The cylinder that moves a crane's stick is anchored on top of the boom, between a pair of upright ears. Design one ear; we need 80 a year. The pin's centre is 97 mm above the boom's flat top plate, and its boss has a 72 mm spigot. The ears' inner faces are 62 mm apart, while the boom's side plates are 214 apart inside, so the top plate spans freely beneath them. Two cross walls stiffen it there, 257 mm behind the pin and 68 ahead. Each ear takes half the cylinder's force: 154 kN pulling forward or 139 pushing back, always within about 8° of the plate. The machine works outdoors.

The force runs almost parallel to the boom, 97 mm above it, so it tries to tip the ear: 154 kN × 97 mm = 15 kN m. The top plate alone would buckle or lift under that. The ear's foot therefore reaches over both cross walls, 272 mm behind the pin and 84 ahead. Between walls 325 mm apart, the tipping becomes about 46 kN up at one and down at the other.

It is one laser-cut plate of 20 mm S355, welded along its foot. A long straight slope joins the tail to the round head, so the pull spreads over the weld.

The head has an 82 mm radius, which leaves 45 mm of plate round the 72.8 mm hole. Across the pin that is 154 kN / (2 × 45 × 20 mm) = 86 MPa. The hole's 0.8 mm of play lets the two bosses be lined up before welding.

The model, in OpenSCAD:

```openscad
// Boom lug, in the boom's side view: the origin is the boom's foot pin, x runs toward the stick's hinge, and the top plate under the lug falls 10.4 degrees that way.

$fn = 96;

STICK_BASE = [3145, 435];
HEAVY_SPIGOT = 72;  // stick cylinder
SEAM = 0.1;         // fit-up gap of curved seams
BOSS_PLAY = 0.8;    // oversize of a boss's hole
EAR = 20;           // thickness of the plate
BOOM_TOP = [[0, 110], [1215, 690], [4170, 148]];
BOOM_LUG_FOOT = [2860, 3210];
BOOM_LUG_R = 82;
eps = 0.01;

function on(line, x) = [x, lookup(x, line)];

// Hole for a boss of that diameter; the boss rests on its hole's lower edge.
module boss_hole(diameter, place) {
    translate([place.x, place.y + BOSS_PLAY / 2 - SEAM / 2, -eps])
        cylinder(d = diameter + BOSS_PLAY, h = EAR + 2 * eps);
}

module lug() {
    difference() {
        linear_extrude(EAR)
            hull() {
                polygon([
                    on(BOOM_TOP, BOOM_LUG_FOOT[0]),
                    on(BOOM_TOP, BOOM_LUG_FOOT[1]),
                    STICK_BASE
                ]);
                translate(STICK_BASE) circle(BOOM_LUG_R);
            }
        boss_hole(HEAVY_SPIGOT, STICK_BASE);
    }
}

lug();
```
